A flooded pool robot needs about 0.2 kg of lift on each side, high up so that it stays upright, at depths to 3 m; 200,000 pieces a year. Each stands against the hull's side wall on the ledges of ribs 22 mm ahead of and 40, 66 and 102 mm behind the robot's middle, the first two having upright slots 12.4 mm wide and 16 high. From the ledges' height, the hull's hollow for a roller is a cylinder of 55.6 mm radius about an axis 128.8 mm ahead and 34.2 mm below, and the hood, which closes down last, has a screw seat 14 mm ahead of the middle whose underside is 129.4 mm up, with a 6.6 mm screw head below it.

Lift without any risk of a leak means closed-cell foam, of a rigid grade that 0.3 bar doesn't crush. The slots set the thickness at 12 mm, with 0.4 mm of play, so a flat blank die cut from sheet is enough and needs no mould.

A body of 220 x 76 mm with its extensions makes 0.22 litres. At 60 kg/m³ that lifts 223 − 13 = 210 g.

The outline does the fastening. A tongue 5 mm deep drops between the two slotted ribs, so the float can't slide along the hull. An ear 32 mm wide rises to 0.1 mm under the hood's screw seat, so the closed hood holds the float down without glue or screws. A notch 8 mm wide and 4 deep clears the screw's head. The lower front corner is cut off by 16 mm, as a square one would stand inside the roller's hollow.

The part in FreeCAD (millimetres):

```python
"""Side float. Rigid closed-cell foam. It stands in the slots of two ribs against the hull's side, with its tongue between them, and the hood keeps it down.
It is drawn lying flat: x runs toward the rear from the robot's middle, y up from the ribs' ledges.
In the constants, Y runs toward the rear and Z up from the pool's floor, with the ledges at 84."""

import math
import FreeCAD as App
import Part
from FreeCAD import Vector

SIDES = (1, -1)  # left, right
WALL = 2.6
ROOF_Z = 231
ROOF_R = 203
CUPS = [(s * x, y) for s in SIDES for x, y in ((119.5, -14), (108, -95), (58, -125.5))]
CUP_DEPTH = 15
FLOAT_T, FLOAT_Y, FLOAT_Z = 12, (-98, 122), (84, 160)
FLOAT_EAR_HALF, FLOAT_NOTCH, FLOAT_TONGUE = 16, (4, 4), 5  # its ear ends under a screw cup of the hood, notched for the head
FLOAT_RIBS = (-22, 40)


def roof_z(y, sunk=0.0):
    return ROOF_Z - ROOF_R + math.sqrt((ROOF_R - sunk) ** 2 - y**2)


def cup_z(y):
    return round(roof_z(y) - CUP_DEPTH)


def float_corners():
    """The float's outline, up from the ribs' ledges and clear of the roller's hollow: y, height and radius."""
    (front, rear), (_, cup_y), (half, deep) = FLOAT_Y, CUPS[0], FLOAT_NOTCH
    top, ear = FLOAT_Z[1] - FLOAT_Z[0], cup_z(cup_y) - WALL - 0.1 - FLOAT_Z[0]
    first, last = FLOAT_RIBS[0] + 1.1, FLOAT_RIBS[1] - 1.1
    tongue = [(first, 0, 0.5), (first, -FLOAT_TONGUE, 2), (last, -FLOAT_TONGUE, 2), (last, 0, 0.5)]
    half_ear = [(FLOAT_EAR_HALF, top, 5), (FLOAT_EAR_HALF, ear, 5), (half, ear, 1), (half, ear - deep, 1)]
    whole_ear = [(cup_y + s * y, z, r) for s in SIDES for y, z, r in half_ear[::s]]
    return [(front, 16, 5), (front + 16, 0, 5), *tongue, (rear, 0, 5), (rear, top, 5), *whole_ear, (front, top, 5)]


def rounded_outline(corners):
    """A closed wire through the corners, each rounded to its own radius."""
    points = [Vector(x, y, 0) for x, y, _ in corners]
    arcs = []
    for i, (_, _, r) in enumerate(corners):
        point = points[i]
        back = (points[i - 1] - point).normalize()
        ahead = (points[(i + 1) % len(points)] - point).normalize()
        half_angle = back.getAngle(ahead) / 2
        reach = r / math.tan(half_angle)
        middle = point + (back + ahead).normalize() * (r / math.sin(half_angle) - r)
        arcs.append((point + back * reach, middle, point + ahead * reach))
    edges = []
    for i, (start, middle, end) in enumerate(arcs):
        edges.append(Part.Arc(start, middle, end).toShape())
        edges.append(Part.LineSegment(end, arcs[(i + 1) % len(arcs)][0]).toShape())
    return Part.Wire(edges)


corners = float_corners()
thickness = FLOAT_T

outline = rounded_outline(corners)
result = Part.Face(outline).extrude(Vector(0, 0, thickness))
Part.show(result)
```
